On each side of a small quadcopter, this piece joins the frame, a landing skid and the battery tray. Heights are below the frame's flat underside, distances out from the aircraft's centre plane. Two M2 screws come up into the frame at 29.5 mm out, 5 mm fore and aft of the middle; their 4 mm heads are reached from straight below. The tray's top face lies 23.4 mm down, with two M2 screws from below at 35.3 mm out, also 5 mm fore and aft. The skid's inner face leans outward by 11° going down, from 37.2 mm out at the frame; its two M2 screws enter from outside, 6 and 13 mm down the slope. The tray spans to a like piece on the other side. In a hard landing the skid pushes up with 89 N at 52.4 mm out, and the tray pulls down with 36 N. The shop makes 4,000 a year.

Three flat faces at fixed angles suggest one strip bent twice. Aluminium 5052-H32 bends without cracking at a 1.5 mm inside radius, and 1.5 mm of it holds nearly four turns of an M2 thread, so leg and foot are tapped and need no nuts. The upper flange has 2.2 mm clearance holes.

The strip is 16.5 mm wide. The foot is 9.5 mm long and ends 32.2 mm out, which leaves 0.7 mm beside the frame screws' heads for a driver from below.

The tray's 36 N bends the foot to only about 33 MPa. The skid's push is the hard case: taken by the upper bend alone it would give about 250 MPa, above the 193 MPa yield. As the tray ties the two feet together, they cannot splay freely and the bend is relieved. A drop test has to confirm it. Thicker sheet would be the remedy, at the cost of mass.

The part in build123d (millimetres):

```python
"""Skid bracket. Its origin is the upper corner that the outer faces would make without the bend's radius."""

from math import cos, radians, sin, tan
from build123d import *

ARM_Z = 84
M2 = 2
M2_CLEAR = 2.2
CLAMP_H = 4.5
CLAMP_SCREW = 5  # frame and tray screws, fore and aft of the middle
ROOT_X = 29.5
PLATE_T = 1
LOWER_PLATE_Z = ARM_Z - CLAMP_H - PLATE_T
SKID_T, SKID_LEAN, SKID_Y = 1.6, 11, 53.2
SKID_LIFT = SKID_T / 2 * sin(radians(SKID_LEAN))


def skid_inside(z):
    """How far out a skid's inner face lies at height z, here counted up from the floor."""
    return SKID_Y - SKID_T / 2 / cos(radians(SKID_LEAN)) - (z - SKID_LIFT) * tan(radians(SKID_LEAN))


TRAY_Z, TRAY_T = 53.5, 1.6
TRAY_TOP = TRAY_Z + TRAY_T
TRAY_SCREW_Y = 35.3
BRACKET_T, BRACKET_BEND_R, BRACKET_W = 1.5, 1.5, 16.5
BRACKET_TOP_L, BRACKET_FOOT_L, BRACKET_CORNER = 11.5, 9.5, 1.5
BRACKET_Y, BRACKET_DROP = skid_inside(LOWER_PLATE_Z), LOWER_PLATE_Z - TRAY_TOP
SKID_SCREW_DOWN = (6, 13)  # along the leg, from the bracket's upper corner

lean, t = radians(SKID_LEAN), BRACKET_T
outside = lambda down: (down * tan(lean), -down)
inside = lambda down: (down * tan(lean) - t / cos(lean), -down)
foot_end = outside(BRACKET_DROP)[0] - BRACKET_FOOT_L
leg = Plane((0, 0, 0), x_dir=(1, 0, 0), z_dir=(0, cos(lean), sin(lean)))  # its y runs down the leg
with BuildPart() as bracket:
    with BuildSketch(Plane.YZ) as section:
        Polygon((-BRACKET_TOP_L, 0), (-BRACKET_TOP_L, -t), inside(t), inside(BRACKET_DROP - t), (foot_end, t - BRACKET_DROP), (foot_end, -BRACKET_DROP),
                outside(BRACKET_DROP), outside(0), align=None)
        for bends, radius in (((inside(t), inside(BRACKET_DROP - t)), BRACKET_BEND_R), ((outside(0), outside(BRACKET_DROP)), BRACKET_BEND_R + t)):
            fillet([section.vertices().sort_by_distance(corner)[0] for corner in bends], radius)
    extrude(amount=BRACKET_W / 2, both=True)
    fillet(bracket.edges().filter_by(Axis.Z), BRACKET_CORNER)
    with BuildSketch():
        with Locations((CLAMP_SCREW, ROOT_X - BRACKET_Y), (-CLAMP_SCREW, ROOT_X - BRACKET_Y)):
            Circle(M2_CLEAR / 2)
    with BuildSketch(leg):
        with Locations(*[(0, down) for down in SKID_SCREW_DOWN]):
            Circle(M2 / 2)
    with BuildSketch(Plane.XY.offset(t - BRACKET_DROP)):
        with Locations((CLAMP_SCREW, TRAY_SCREW_Y - BRACKET_Y), (-CLAMP_SCREW, TRAY_SCREW_Y - BRACKET_Y)):
            Circle(M2 / 2)
    extrude(amount=-t, mode=Mode.SUBTRACT)

result = bracket.part
```
